The job is a finger ring on the seat of a folding rollator. Pulling it lifts the seat and, through a 2 mm cord tied to the ring, frees the lock.

It hangs in a cloth loop, 20 mm wide, sewn to the seat. Take the middle of that loop as the datum. The loop can be made to suit the ring's thickness, but must lie flat and not bunch up. The cord pulls from the side opposite the loop and should find the middle by itself. One finger has to fit through.

Worst load is the whole walker lifted by the ring, 62 N. It is handled daily and gets wet. We need 20,000 a year.

A D shape suits the two sides. The straight bar has 3 mm corners, which leave 22 mm straight for the 20 mm loop. The far side has 13 mm corners and is almost a half circle, so the cord settles in its middle. Inside, the ring is 25.5 mm wide and 19.5 mm deep, room for a finger.

It is bent from 2.5 mm stainless 304 wire and tumbled, and needs no coating. The ends meet in the middle of the bar with a 0.2 mm gap, under the cloth, so there is no weld and no end to scratch the finger.

An open ring carries the load in bending. Each half of the bar takes 31 N about 9 mm from the side leg: 280 N mm over 1.53 mm³ is about 180 MPa, just under the yield of soft 304.

CAD program (CadQuery, mm):

```python
"""Pull ring."""

import cadquery as cq

PULL_WIRE = 2.5
RING_W = 28
RING_H = 22
RING_CORNER = 3
RING_BOW = 13
RING_BUTT = 0.2

path = (
    cq.Workplane("XY")
    .moveTo(RING_BUTT / 2, 0)
    .lineTo(RING_W / 2 - RING_CORNER, 0)
    .tangentArcPoint((RING_W / 2, -RING_CORNER), relative=False)
    .lineTo(RING_W / 2, -RING_H + RING_BOW)
    .tangentArcPoint((RING_W / 2 - RING_BOW, -RING_H), relative=False)
    .lineTo(-RING_W / 2 + RING_BOW, -RING_H)
    .tangentArcPoint((-RING_W / 2, -RING_H + RING_BOW), relative=False)
    .lineTo(-RING_W / 2, -RING_CORNER)
    .tangentArcPoint((-RING_W / 2 + RING_CORNER, 0), relative=False)
    .lineTo(-RING_BUTT / 2, 0)
)

result = (
    cq.Workplane("YZ", origin=(RING_BUTT / 2, 0, 0))
    .circle(PULL_WIRE / 2)
    .sweep(path)
)
```
